Two brackets hang a drone's pod from its wing spar, one on each longeron. 120 are needed a year, and one design should serve both sides.

Heights are from the pod's axis, and fore-and-aft places from the spar's axis.
- The spar is a box of 59 x 29 mm with 2 mm corners, centred at 130.4 mm. It slides in sideways and is glued. Its walls may not be drilled here.
- The longeron's inner face is upright, and reaches from -15 to +15 mm. The side of a tray lies on it from 0 mm down. Four M4 screws come through it at 8 mm height, at -27, -9, 9 and 27 mm.
- A frame stands across the pod 46 mm ahead of the spar's axis. One M4 screw comes through it at 8 mm height, 7 mm inboard of the longeron.
- The fuel tank's side is 16 mm inboard of the longeron, and its top is at 88 mm.
- Worst load: about 6 kN fore-and-aft at the spar, when the aircraft is caught.

The spar can't be drilled, so the bracket grips it with a closed eye: 59.3 x 29.3 mm, which leaves 0.15 mm of glue all round. The eye is 12 mm thick, with 10 mm posts before and behind the spar, where the load presses.

Below it the leg is a channel, with 5 mm rims, 8 mm deep, on a 1.5 mm web. The load bends it in its own plane: 6,000 N x 97 mm / 3,840 mm³ = 152 MPa where the leg is narrowest. 7075 yields at 503. The piece is milled from plate in two set-ups, as pocket and eye are reached from its flat sides. The threads in the foot's ends take two more.

The foot is 140 mm long and 14 thick, and clears the tank by 2 mm. It has the four threads for the longeron, and one in each end. With both, the bracket turns round for the other side. The outer screws alone would take 12 kN each, too much for M4, so the foot is also glued, which needs testing. The glue is stiffer than the screws and takes the load first, so it sets the foot's length. On 92 mm, the most that fits with the frame at 46 mm, it would bear 6 x 6,000 N x 122 mm / (14 mm x 92² mm²) = 37 MPa at the foot's ends, and a good epoxy holds about 30. On 140 mm it bears 16 MPa.

The frame would stand in the way of this foot, so its designer is asked to move it from 46 to 70 mm ahead of the spar's axis. Two more changes are asked for with that. The key that ties the frame to the spar's top grows by the same 24 mm. The tail's cables, which leave the pod 66 mm ahead of the axis, go out behind the frame instead, through the front of the spar's opening in the shell.

The model, in CadQuery:

```python
"""Wing bracket. X is aft, Y up and Z outboard. Z = 0 is the foot's inboard face, 14 mm inboard of the longeron. Turned round, it serves the other side."""

import math

import cadquery as cq

SIDES = (1, -1)
BOND = 0.15  # glue line
WING_Z = 116
INCIDENCE = 2.7
SPAR_BACK, SPAR_UP = 185, 5.7  # the spar's axis at the tip, from the trailing edge and the chord plane


def steps(a, b, count):
    return [a + (b - a) * k / (count - 1) for k in range(count)]


SPAR_Z = WING_Z + SPAR_BACK * math.sin(math.radians(INCIDENCE)) + SPAR_UP * math.cos(math.radians(INCIDENCE))
CENTRE_W = 59
CENTRE_H = 29
CENTRE_R = 2

EYE_T, EYE_POST, EYE_BARS, EYE_R = 12, 10, (6, 7.5), 9  # thickness; its sides, its lower and upper bar, and its corners
LEG_T, LEG_RIM, LEG_WEB = 8, 5, 1.5  # under the eye the bracket is a channel
FOOT_T, FOOT_HALF, FOOT_Z, FOOT_SCREWS, FOOT_SCREW_Z = 14, 70, (1, 15), steps(-27, 27, 4), 8  # its glue needs the length


def window(width, z0, z1, depth, radius=12):
    return (
        cq.Workplane("XY", origin=(0, z0, 0))
        .box(width, z1 - z0, depth, centered=(True, False, False))
        .edges("|Z")
        .fillet(radius)
    )


END_THREAD = 10

half, high = CENTRE_W / 2 + BOND, CENTRE_H / 2 + BOND
side, bottom, top = half + EYE_POST, SPAR_Z - high - EYE_BARS[0], SPAR_Z + high + EYE_BARS[1]
outline = [(FOOT_HALF, FOOT_Z[0]), (FOOT_HALF, FOOT_Z[1]), (side, FOOT_Z[1] + 12), (side, top)]

bracket = (
    cq.Workplane("XY", origin=(0, 0, LEG_T - EYE_T))
    .polyline(outline + [(-x, y) for x, y in outline[::-1]])
    .close()
    .extrude(EYE_T)
    .edges("|Z")
    .filter(lambda e: e.Center().y > FOOT_Z[1] + 1)
    .fillet(EYE_R)
)
eye = (
    cq.Workplane("XY", origin=(0, SPAR_Z, LEG_T - EYE_T))
    .box(2 * half, 2 * high, EYE_T, centered=(True, True, False))
    .edges("|Z")
    .fillet(CENTRE_R + BOND)
)
below_eye = cq.Workplane("XY", origin=(0, 0, -EYE_T)).box(2 * FOOT_HALF, bottom, EYE_T, centered=(True, False, False))
channel = window(2 * (side - LEG_RIM), FOOT_Z[1] + 1, bottom - 1, LEG_T - LEG_WEB, 14)
bracket = bracket.cut(eye).cut(below_eye).cut(channel)

foot = cq.Workplane("XY", origin=(0, FOOT_Z[0], 0)).box(
    2 * FOOT_HALF, FOOT_Z[1] - FOOT_Z[0], FOOT_T, centered=(True, False, False)
)
foot_threads = cq.Workplane("XY").pushPoints([(x, FOOT_SCREW_Z) for x in FOOT_SCREWS]).circle(4 / 2).extrude(FOOT_T)
bracket = bracket.union(foot).cut(foot_threads)

for s in SIDES:
    end_thread = (
        cq.Workplane("YZ", origin=(s * FOOT_HALF, FOOT_SCREW_Z, FOOT_T / 2)).circle(4 / 2).extrude(-s * END_THREAD)
    )
    bracket = bracket.cut(end_thread)

result = bracket
```
